Design the link that carries the push from the lever to the disc in a potato ricer. Datum: the axis of the hinge pin above, 5 mm in diameter, lying between two lever legs with 18 mm clear. You swing on that pin as the lever moves on its arc.

The disc's upper face is 88.6 mm below, along your middle line. With the lever closed the disc lies level, its centre 3.4 mm further from the lever's pivot than the pin is. It is flat out to 15 mm from its centre, then rises at 6.5°. Inside its upturned edge it is 76 mm wide. You are fixed to it rigidly, and the potato rarely pushes back exactly on centre, so spread the load well out.

Compression is 617 N at most. Boiled potato gets everywhere and must rinse off; lye and 100 °C. 40,000 a year.

A flat strip can be stamped, curled and washed easily, so hinge and strut are one piece of 2.5 mm 304. Quarter-hard temper, with a yield of 500 MPa, covers off-centre loads.

The shank is 14 mm wide, 2 mm clear of each leg. As a pinned strut it buckles at π² × 195,000 × 18.2 / 88² = 4.5 kN, seven times the load.

The top curls 300° round the pin with a 5.3 mm bore, 0.3 mm of play. A bent neck sets the eye's centre over the middle of the strip, so the push adds no bending to the shank. The neck and eye stand up to 3.9 mm off that line and do bend, by about 617 × 3.9 / 14.6 = 165 MPa if reckoned as a straight strip. So tight a curl raises that 1.28 times on its inside, and the push itself adds 617 / 35 = 18 MPa: about 230 MPa in all, under half the yield. All inside radii are at least the 2.5 mm thickness. In this temper that holds only across the grain, so the blank lies along the strip.

From 38 mm below the pin the strip widens to a 52 mm foot, standing on edge across the disc. Its sole follows the disc's flat and cone with 0.1 mm to spare, ready for a fillet weld all round. For the weld the strip is held 2.2° off square to the disc, its eye leaning towards the lever's pivot, so that the disc lies level when the lever is closed. The lean takes 0.05 mm of the gap at one edge of the sole.

CAD program (OpenSCAD, mm):

```openscad
// Stem.

$fn = 96;

CUP_T = 0.8;
FLAT_R = 15;
FLOOR_SLOPE = 6.5;
PIVOT = [-55, 0, 101];
PIN_X = 52.5;
LEVER_FALL = 10;
PIN_D = 5;
PIN_PLAY = 0.3;
PIN_DROP = 0.5;
STEM_W = 14;
STEM_T = 2.5;
STEM_R = 2.5;
EYE_R = (PIN_D + PIN_PLAY) / 2;
EYE_WRAP = 300;
NECK_ANGLE = 40;
// the stem widens to a foot that stands across the disc
FOOT_FROM = 38;
FOOT_W = 52;
FOOT_H = 8;
FOOT_GAP = 0.1;
DISC_T = 2;
DISC_Z = CUP_T + 0.1;
PIN_AT = PIVOT + [
    PIN_X * cos(LEVER_FALL) - PIN_DROP * sin(LEVER_FALL),
    0,
    -PIN_X * sin(LEVER_FALL) - PIN_DROP * cos(LEVER_FALL)
];
STEM_WAY = [0, 0, DISC_Z + DISC_T + FOOT_GAP] - PIN_AT;
STEM_L = norm(STEM_WAY);
eps = 0.01;

function floor_rise(r) = max(r - FLAT_R, 0) * tan(FLOOR_SLOPE);

function arc(centre, r, from, to) =
    let (n = ceil($fn * abs(to - from) / 360))
    [for (i = [0:n]) let (a = from + (to - from) * i / n) centre + r * [cos(a), sin(a)]];

// One side of the stem's foot, downward; its sole follows the disc's cone.
function foot_corners() = [
    [STEM_W / 2, -FOOT_FROM],
    [FOOT_W / 2, FOOT_H - STEM_L],
    [FOOT_W / 2, floor_rise(FOOT_W / 2) - STEM_L],
    [FLAT_R, -STEM_L]
];

// The strip's outline about the pin: the shank from where the foot begins, the neck and the eye.
module stem_profile() {
    corner = -(EYE_R + STEM_T / 2) / sin(NECK_ANGLE);
    bend = (STEM_R + STEM_T / 2) * tan(NECK_ANGLE / 2);  // from the neck's corner to either end of its arc
    bend_at = [STEM_R + STEM_T / 2, corner - bend];
    eye_end = EYE_WRAP - NECK_ANGLE;

    polygon(concat(
        [[STEM_T / 2, -FOOT_FROM - eps]],
        arc(bend_at, STEM_R, 180, 180 - NECK_ANGLE),
        arc([0, 0], EYE_R + STEM_T, -NECK_ANGLE, eye_end),
        arc([0, 0], EYE_R, eye_end, -NECK_ANGLE),
        arc(bend_at, STEM_R + STEM_T, 180 - NECK_ANGLE, 180),
        [[-STEM_T / 2, -FOOT_FROM - eps]]
    ));
}

module strip() {
    rotate([90, 0, 0])
        linear_extrude(STEM_W, center = true)
            stem_profile();
}

module foot() {
    side = foot_corners();
    rotate([90, 0, 90])
        linear_extrude(STEM_T, center = true)
            polygon(concat(
                [for (p = side) [-p[0], p[1]]],
                [for (i = [len(side) - 1:-1:0]) side[i]]
            ));
}

union() {
    strip();
    foot();
}
```
